- 120 a year; two of them hold each elbow servo of a robot and carry the bearings on which the forearm turns.
- Datum: the elbow axis at the servo's side face.
- Servo: a face 50 mm long and 54 high, centred on the axis, with M4 threads on a 40 mm square. A ring 32.95 mm across and 2 mm high stands round the axis.
- Forearm hub: a 25 mm journal for a 6805 bearing (25 x 37 x 7), whose outer face lies 13 mm from the datum.
- Bridge above: its side is level with the servo's face and its top is 44 mm above the axis. M5 threads 18 mm either side, 35 mm above.
- The forearm's side plate sweeps past 14 mm from the datum.
- Loads: 24 N m peak from the servo, and 250 N on the bearing from a sideways load.

The sweeping forearm leaves 14 mm, and the bearing's outer face is at 13, so the plate is 13 mm thick and nothing may stand out of it. All screw heads are therefore sunk: 4.5 mm deep for the M4 and 5 mm for the M5.

I mill it from 6061-T6. A 33 mm bore goes through and fits over the servo's ring, which centres the bearing on the output. From the outside a seat is bored 7 mm deep, 0.02 under the 37 mm ring for a press fit. The 6 mm left behind it is the bearing's shoulder. Both diameters are bored about one axis, as any offset would load the servo's output.

The plate covers the servo's face and runs up to the top of the bridge, 50 x 71 mm in all, with one upper edge rounded to 3 mm.

CAD program (FreeCAD, mm):

```python
"""Elbow plate, lying on the servo's face: z points outward from the datum, y up to the bridge."""

import FreeCAD as App
import Part
from FreeCAD import Vector

CLEAR = {2: 2.4, 2.5: 2.9, 3: 3.4, 4: 4.5, 5: 5.5, 6: 6.6}
SINK = {3: 6, 4: 7.6, 5: 9.5, 6: 11}  # counterbores for cap heads
LEAD_IN = 0.5
SEAT_PRESS = 0.02  # bearing seats are N7; journals are js6, a light press in a ring whose bore lies under its size


def pm(*sizes):
    """Each size with both signs."""
    return [s * v for v in sizes for s in (-1, 1)]


def on_z(z, points):
    return [Vector(x, y, z) for x, y in points]


def drilled(body, mouths, d, depth):
    """Holes that start at the mouths, in a face that looks along z."""
    return body.cut([Part.makeCylinder(d / 2, depth, p - Vector(0, 0, depth)) for p in mouths])


def counterbored(body, mouths, size, depth, sink):
    body = drilled(body, mouths, CLEAR[size], depth)
    return drilled(body, mouths, SINK[size], sink)


def seat(body, mouth, ring, depth):
    """A bearing's bored seat with its lead-in."""
    d = ring - SEAT_PRESS
    body = drilled(body, [mouth], d, depth)
    return body.cut(Part.makeCone(d / 2 - LEAD_IN, d / 2 + LEAD_IN, 2 * LEAD_IN, mouth - Vector(0, 0, 2 * LEAD_IN)))


SERVO_L = 50
SERVO_W = 54
SERVO_SCREWS = [(x, y) for x in pm(20) for y in pm(20)]
BEARING_6805 = (25, 37, 7)
_, SEAT, RACE = BEARING_6805
WEB_BORE = 33
PLATE_T = 13


def bearing_plate(top):
    body = Part.makeBox(SERVO_L, top + SERVO_W / 2, PLATE_T, Vector(-SERVO_L / 2, -SERVO_W / 2, 0))
    body = drilled(body, [Vector(0, 0, PLATE_T)], WEB_BORE, PLATE_T)
    body = seat(body, Vector(0, 0, PLATE_T), SEAT, RACE)
    return counterbored(body, on_z(PLATE_T, SERVO_SCREWS), 4, PLATE_T, 4.5)


ELBOW_TOP, BRIDGE_T, BRIDGE_SINK, ELBOW_ROUND = 44, 16, 5, 3
BRIDGE_SCREWS = [(x, ELBOW_TOP - BRIDGE_T / 2 - 1) for x in pm(18)]

plate = bearing_plate(ELBOW_TOP)
top_edge = [e for e in plate.Edges if e.CenterOfMass.isEqual(Vector(0, ELBOW_TOP, PLATE_T), 1e-4)]
plate = plate.makeFillet(ELBOW_ROUND, top_edge)
plate = counterbored(plate, on_z(PLATE_T, BRIDGE_SCREWS), 5, PLATE_T, BRIDGE_SINK)

result = plate
Part.show(result)
```
